Two of these upright plates, 19 mm apart, clamp the front and rear drive units of a small classroom robot car and carry its deck; 8,000 are needed a year. Measured from the line through the axles, which are 200 mm apart, the deck's underside lies at 56 mm, M2.5 screws enter at 52 mm, 67.5 mm either side of the middle, and leads cross below the plate at 24 mm; each drive is 22.6 mm wide, leans 30 degrees toward the middle, and along its centre line has a turning 8.6 mm hub at the axle, a 4 mm pip at 11.25 mm, two M3 bolts 17.5 mm apart at 20.5 mm, and a hook 3 x 4.8 mm at 31 mm. A hand on the deck can press 50 N onto one plate midway, and pupils rebuild the car often.

The job is a flat profile about 232 mm long with holes in true positions, so I laser cut it from 4 mm acrylic, with no tool to pay for. Front and rear are mirror images, so one plate serves every place.

The beam is 30 mm high. With 50 N midway between the axles its stress is 50 x 200/4 / (4 x 30²/6) = 4.2 MPa. Its underside, at 26 mm, lets the leads pass. The inside corners have a 2 mm radius, since acrylic cracks from sharp ones, and the outer corners 5 mm.

The legs are 29 mm wide, which leaves 4 mm of material outside each bolt hole. The hub turns in a 13.5 mm hole with 2.4 mm all round. The pip's hole is 4.4 mm, and a 6.5 mm square window clears the hook. The screw holes near the deck have only 2.6 mm above them, so those screws must be tightened gently.

The model, in CadQuery:

```python
"""Side plate."""

from math import cos, radians, sin
import cadquery as cq

BOTH = (-1, 1)
WHEELBASE = 200
PLATE = 4
ARCH_RISE, BEAM_H = 26, 30
LEG_ANGLE, LEG_W, LEG_TOE, LEG_R = 30, 29, 11, 5
SHAFT_HOLE_D, PIP_HOLE_D, LUG_WINDOW = 13.5, 4.4, 6.5
M3_CLEAR = 3.4
M25_CLEAR = 2.85
BLOCK = 8
BLOCK_X = 67.5
BOLT_X = 20.5
BOLT_PITCH = 17.5
LUG_X = 31
MODULE = 0.5
SMALL_TEETH, LARGE_TEETH = 15, 30
PIN_X = MODULE * (SMALL_TEETH + LARGE_TEETH) / 2


def up_leg(along, across, end):
    """A point of the side plate, from the axle: along the leg, and across it toward the car's middle."""
    a = radians(LEG_ANGLE)
    return end * (WHEELBASE / 2 - along * sin(a) - across * cos(a)), along * cos(a) - across * sin(a)


def leg_edge(across, height, end):
    a = radians(LEG_ANGLE)
    return up_leg((height + across * sin(a)) / cos(a), across, end)


half, top = LEG_W / 2, ARCH_RISE + BEAM_H
legs = [[leg_edge(half, ARCH_RISE, e), up_leg(-LEG_TOE, half, e), up_leg(-LEG_TOE, -half, e), leg_edge(-half, top, e)] for e in BOTH]

plate = cq.Workplane("XY").polyline(legs[1] + legs[0][::-1]).close().extrude(PLATE)
plate = plate.edges("|Z").filter(lambda e: abs(e.Center().y - ARCH_RISE) > 1).fillet(LEG_R)
plate = plate.edges("|Z").filter(lambda e: abs(e.Center().y - ARCH_RISE) < 1).fillet(PLATE / 2)
plate = (
    plate
    .pushPoints([up_leg(0, 0, end) for end in BOTH])
    .circle(SHAFT_HOLE_D / 2)
    .cutThruAll()
    .pushPoints([up_leg(PIN_X, 0, end) for end in BOTH])
    .circle(PIP_HOLE_D / 2)
    .cutThruAll()
    .pushPoints([up_leg(BOLT_X, k * BOLT_PITCH / 2, end) for end in BOTH for k in BOTH])
    .circle(M3_CLEAR / 2)
    .cutThruAll()
    .pushPoints([(end * BLOCK_X, top - BLOCK / 2) for end in BOTH])
    .circle(M25_CLEAR / 2)
    .cutThruAll()
)
for end in BOTH:
    window = (
        cq.Workplane("XY")
        .rect(LUG_WINDOW, LUG_WINDOW)
        .extrude(PLATE)
        .edges("|Z")
        .fillet(0.5)
        .rotate((0, 0, 0), (0, 0, 1), end * LEG_ANGLE)
        .translate((*up_leg(LUG_X, 0, end), 0))
    )
    plate = plate.cut(window)

result = plate
```
